Between the gear and the motor of a small robot joint, 120 a year, a part has to close the grease room, carry the front motor bearing and hold the motor's carrier. Taking the gear ring's rear face as datum, the ring has a Ø47.96 spigot 2 mm high and is held by twelve M3 × 20 on Ø54 that pass through this part and the 8 mm ring; the 20 × 32 × 7 bearing starts at 5 mm, with a rotating hub of Ø23.5 in front of it. The carrier seats at 12 mm with a Ø49.9 bore and four M3 on Ø60, the motor's coils begin at 14.5 mm, and everything must pass a Ø66 neck; the loads are 60 N of bearing preload toward the gear and 1.5 N m of motor torque, and the motor's heat leaves this way.

Three neighbours must share one axis here: gear ring, bearing and carrier. A turned disc in 6061 locates all three and conducts the motor's heat to the gear ring.

The disc is Ø65.5 and 12 mm thick. A Ø48 recess fits over the ring's spigot, and a Ø49.86 spigot on the other side centres the carrier. That spigot ends at 14 mm, half a millimetre before the coils.

The bearing sits in a Ø32.01 bore against a lip 2.5 mm thick, which takes the 60 N. The lip is bored Ø28, so the Ø23.5 hub turns free.

The twelve screw heads sink 5.5 mm below the carrier's seat, so the carrier can lie flat over them. That leaves 6.5 mm under each head and 5.5 mm of thread beyond the ring. The carrier's four M3 threads lie between these screws.

CAD program (CadQuery, mm):

```python
"""Small front plate. z runs from the gear toward the motor; the gear ring's rear face, the brief's datum, lies at z = 45."""

import cadquery as cq


class Bolts:
    """A circle of screws or pins: how many, on what diameter, their size and length, and the angle of the first."""

    def __init__(self, count, pcd, d, length, phase=0):
        self.count, self.pcd, self.d, self.length, self.phase = count, pcd, d, length, phase


CLEAR = {3: 3.4, 4: 4.5, 5: 5.5, 6: 6.6, 8: 9.0}
CAP_HEAD = {3: (5.5, 2.5), 4: (7, 3), 5: (8.5, 4), 6: (10, 5), 8: (13, 6)}  # ISO 4762: head, key
PILOT_PLAY = 0.04  # off the shaft of every pilot
SHRINK = 0.1  # off the stator's seat; half of it is left at 80 deg C
BEARING_FIT = 0.01  # a ball bearing's interference on its shaft, and its play in its seat
LEAD_IN = 0.5
EDGE = 0.3
SPIGOT_H = 2
BALL_LIP = 4  # a bearing's shoulder, on the diameter

# J4 to J6: size 17 gear, RB3510 main bearing, 6804 motor bearings, 6701 on the wire tube, 1.5 mm2 cores
case_d = 66
spigot_d = 48
ring_screws = Bolts(12, 54, 3, 20)
ring_sink = 5.5
gear_end = 45
ball_od = 32
stator_od = 50
plate_t = 12
cam_hub = 5
carrier_screws = Bolts(4, 60, 3, 10, 45)

ball_seat = ball_od + BEARING_FIT
stator_seat = stator_od - SHRINK
plate_d = case_d - 0.5
plate_end = gear_end + plate_t

spigot, top, lip, seat = stator_seat - PILOT_PLAY, plate_end + SPIGOT_H, ball_od - BALL_LIP, gear_end + cam_hub
recess = gear_end + SPIGOT_H + 0.5

# The half section to revolve about Z, through (radius, z)
profile = [
    (spigot_d / 2, gear_end + LEAD_IN),
    (spigot_d / 2 + LEAD_IN, gear_end),
    (plate_d / 2 - EDGE, gear_end),
    (plate_d / 2, gear_end + EDGE),
    (plate_d / 2, plate_end - EDGE),
    (plate_d / 2 - EDGE, plate_end),
    (spigot / 2, plate_end),
    (spigot / 2, top - LEAD_IN),
    (spigot / 2 - LEAD_IN, top),
    (ball_seat / 2 + LEAD_IN, top),
    (ball_seat / 2, top - LEAD_IN),
    (ball_seat / 2, seat),
    (lip / 2, seat),
    (lip / 2, recess),
    (spigot_d / 2, recess),
]

result = (
    cq.Workplane("XZ")
    .polyline(profile)
    .close()
    .revolve(360, (0, 0, 0), (0, 1, 0))
    .faces(">Z")
    .workplane(origin=(0, 0, 0))
    .polarArray(ring_screws.pcd / 2, ring_screws.phase, 360, ring_screws.count)
    .cboreHole(CLEAR[ring_screws.d], CAP_HEAD[ring_screws.d][0] + 0.5, ring_sink + SPIGOT_H)
    .polarArray(carrier_screws.pcd / 2, carrier_screws.phase, 360, carrier_screws.count)
    .hole(carrier_screws.d)
)
```
